An electronics box on an outdoor robot needs its lid, which also carries a load platform. Sizes are in mm from the middle of the box's front face, at its underside.

- The open box is 208 wide and 190 long. Its end walls turn inward at the top. On those lips lie foam strips from 7 to 19 and from 171 to 183 back. They must be squeezed against a flat face at height 83.
- The sides of the box are open between corner tabs, above a sill 16 high. Each side has M4 nuts at 14 and 176 back, at heights 19 and 62.
- The platform is a stiff flat plate on top, held by eight M5 screws from above at (±92, 28), (±92, 141), (±56, 139) and (±44, 64), across and back. Nothing can hold a nut from below once the lid is on.
- A kerb knock presses on the platform with 554 N.
- Rain must stay out. 100 are needed yearly.

One folded sheet closes the top and both open sides, so the only long joints are the foam strips and the side laps. The laps are metal on metal and the nuts are open, so water would creep through both: the laps and all sixteen screws get a film of non-setting sealant when the lid and the platform are fitted. I use 2 mm 5052-H32, which bends well at a 3 mm inside radius, and powder coat it.

The inside is 208 mm wide, to lie against the box. The top's underside stands at 83 mm, where it squeezes the foam. The sides reach down to the underside of the box and cover its corner tabs. The sheet is 186 mm long, 2 mm short of the box at each end, and still covers both foam strips.

Eight 4.5 mm holes in the sides take the M4 screws. The knock gives each of them 554 / 8 = 69 N. In the top, eight 6.4 mm holes take pressed-in M5 nuts, so the platform can be fitted from above.

The part in CadQuery (millimetres):

```python
"""Middle cover."""

import cadquery as cq

CLEAR = {2: 2.4, 3: 3.4, 4: 4.5, 5: 5.5, 6: 6.6, 8: 8.4}
SHEET = 2
BEND_R = 3
BEND = SHEET + BEND_R
CLINCH_HOLE = {4: 5.4, 5: 6.4}
BOX = (212, 190, 85, 296)
TAB_SCREW_Y = 14
TAB_SCREW_Z = (19, 62)  # heights at the front end and at the rear end
BED_Y = 392
BED_SCREWS = [(s * x, y) for s in (-1, 1) for x, y in ((92, -68), (92, 45), (56, 43), (44, -32))]

width, length, height, start = BOX
tab_screws = [(y, z) for y in (TAB_SCREW_Y, length - TAB_SCREW_Y) for z in TAB_SCREW_Z]

inside = (
    cq.Workplane("XY", origin=(0, length / 2, 0))
    .box(width - 2 * SHEET, length - 2 * SHEET, height - SHEET, centered=(True, True, False))
    .edges("|Y and >Z")
    .fillet(BEND_R)
)
lid = (
    cq.Workplane("XY", origin=(0, length / 2, 0))
    .box(width, length - 2 * SHEET, height, centered=(True, True, False))
    .edges("|Y and >Z")
    .fillet(BEND)
    .cut(inside)
    .faces(">Z")
    .workplane(origin=(0, BED_Y - start, height))
    .pushPoints(BED_SCREWS)
    .hole(CLINCH_HOLE[5])
)
lid = lid.cut(
    cq.Workplane("YZ")
    .pushPoints(tab_screws)
    .circle(CLEAR[4] / 2)
    .extrude(width / 2, both=True)
)

result = lid
```
